We need the upper half of the disc that fills the space between a turbine's fixed vanes and its shaft seal. Sizes are in mm from the shaft axis, the joint face (y = 0) and the inlet face (z = 0).

Outside lies the vane band, inner radius 264, z = 0 to 72. Inside hang two quarter segments of packing, centred on z = 25: body to radius 133.5, neck 19.6 wide to radius 142, head 31 wide to radius 149. They must be free to move out by 2.

From the lower half rise, on each side, a round-ended key at x = ±216, z = 14 (79.5 × 15.9, 6 high) and a dowel at x = ±236, z = 36 (13.9 in diameter, tapering toward its tip, 70 high). A stop plate, 4 thick and 14 wide, lies in the joint face at z = 25 from x = ±144 to ±169, with an M4×12 screw at ±162.

Steam reaches 150 C. Design for 17.5 kN along the shaft. Build rate: 24 a year.

Most of this part is plain bulk, so it is S355, flame-cut from 80 mm plate and turned.

The body is 50 mm thick. The packing groove, 32 mm wide, leaves a 9 mm wall on each side. Its floor is at radius 151, 2 mm behind the heads; shoulders at radius 142 carry them, and the 20 mm throat opens into the bore. Toward the outside the web rises to 72 mm, the width of the band, so that it can be welded on both faces. Each weld has a V 10 mm deep, and the outer radius of 263.8 mm leaves 0.2 mm for fitting.

The keyways are 6.5 mm deep, so the keys never hold the joint open. One dowel enters a 14 mm hole and the other a slot 16 mm long, which forgives their spacing. Both are 72 mm deep with 2 mm chamfered mouths. The seats for the stop plates are 4.2 mm deep, which keeps the plates below the joint face.

The part in build123d (millimetres):

```python
"""Upper web."""

from build123d import *

ROOT_R = 272
BAND_T = 8
BAND_W = 72
INNER_BAND_R = ROOT_R - BAND_T
FIT_UP = 0.2
WELD_DEPTH = 10
WELD_BEVEL = 5
EDGE = 1
MOUTH = 2  # the chamfer of the hole and the slot that find the dowels
BORE_R, FACE_R, LIP_R, WEB_T, SEAM = 136, 242, 256, 50, 1.5  # the joint's edges are chamfered on the outlet side
WEB_R, MID_Z = INNER_BAND_R - FIT_UP, WEB_T / 2
HOOK_R, GROOVE_R, THROAT_W, GROOVE_W = 142, 151, 20, 32  # T-groove
KEY_X = 216
KEY_Z = 14
KEY_L = 80
KEY_W = 16
KEY_ENTRY = 6.5
DOWEL_X = 236
DOWEL_Z = 36
DOWEL_D = 14
DOWEL_PROUD = 70
DOWEL_SLOT = 16
DOWEL_ROOM = 2
STOP_X = 162
STOP_W = 14
STOP_T = 4
STOP_PLAY = 0.2
STOP_SCREW_D = 4
STOP_THREAD = 10
TAP_RUNOUT = 3
TAP_DRILL = {4: 3.3, 6: 5, 10: 8.5}
UPPER = 1
SIDES = (1, -1)


def on_joint(half, x, z, depth=0):
    """A place on the joint face of one half, or so deep under it, facing out of the metal."""
    return Plane((x, half * depth, z), x_dir=(1, 0, 0), z_dir=(0, -half, 0)).location


def guide_slot(length, width, depth):
    """The room of a slot along x, under z = 0, with a chamfered mouth."""
    with BuildPart() as slot:
        with BuildSketch():
            SlotOverall(length, width)
        extrude(amount=-depth)
        with BuildSketch(Plane.XY.offset(-MOUTH)):
            SlotOverall(length, width)
        extrude(amount=MOUTH, taper=-45)
    return slot.part


def weld_bevels(seam_r, width):
    """What the two main welds take from a piece whose face lies at seam_r; a negative width runs inward."""
    with BuildSketch() as bevels:
        Polygon((seam_r, 0), (seam_r + width, 0), (seam_r, WELD_DEPTH), align=None)
        mirror(about=Plane.XZ.offset(-BAND_W / 2))
    return bevels.sketch


def web_section():
    """As finished, with the welds flush."""
    with BuildSketch() as section:
        Polygon((BORE_R, 0), (WEB_R, 0), (WEB_R, BAND_W), (LIP_R, BAND_W), (FACE_R, WEB_T), (BORE_R, WEB_T), align=None)
        chamfer(section.vertices().group_by(Axis.X)[0], EDGE)
    return section.sketch


def groove_section():
    with BuildSketch() as section:
        with Locations((HOOK_R, MID_Z)):
            Rectangle(GROOVE_R - HOOK_R, GROOVE_W, align=(Align.MIN, Align.CENTER))
            Rectangle(HOOK_R - BORE_R + EDGE, THROAT_W, align=(Align.MAX, Align.CENTER))
    return section.sketch


def half_web(half, keyway_depth):
    with BuildPart() as web:
        with BuildSketch(Plane.XZ):
            add(web_section())
            add([groove_section(), weld_bevels(WEB_R, -WELD_BEVEL)], mode=Mode.SUBTRACT)
        revolve(axis=Axis((0, 0, 0), (0, 0, half)), revolution_arc=180)
        joint_edges = web.edges().filter_by(GeomType.LINE).filter_by_position(Axis.Z, WEB_T, BAND_W)
        chamfer(joint_edges.filter_by(lambda edge: abs(edge.center().X) < LIP_R), SEAM)
        with BuildSketch(Plane.XZ):
            with Locations([(side * KEY_X, KEY_Z) for side in SIDES]):
                SlotOverall(KEY_L, KEY_W)
        extrude(amount=keyway_depth, dir=(0, half, 0), mode=Mode.SUBTRACT)
    return web.part


slot = guide_slot(DOWEL_SLOT, DOWEL_D, DOWEL_PROUD + DOWEL_ROOM)
with BuildPart() as web:
    add(half_web(UPPER, KEY_ENTRY))
    with BuildSketch(Plane.XZ):
        with Locations((0, MID_Z)):
            SlotCenterToCenter(2 * STOP_X, STOP_W + 2 * STOP_PLAY)
    extrude(amount=-STOP_T - STOP_PLAY, mode=Mode.SUBTRACT)
    with Locations([on_joint(UPPER, side * STOP_X, MID_Z, STOP_T + STOP_PLAY) for side in SIDES]):
        Hole(STOP_SCREW_D / 2, STOP_THREAD)
        Hole(TAP_DRILL[STOP_SCREW_D] / 2, STOP_THREAD + TAP_RUNOUT)
    with Locations(on_joint(UPPER, -DOWEL_X, DOWEL_Z)):
        CounterSinkHole(DOWEL_D / 2, DOWEL_D / 2 + MOUTH, DOWEL_PROUD + DOWEL_ROOM, counter_sink_angle=90)
    with Locations(on_joint(UPPER, DOWEL_X, DOWEL_Z)):
        add(slot, mode=Mode.SUBTRACT)

result = web.part
```
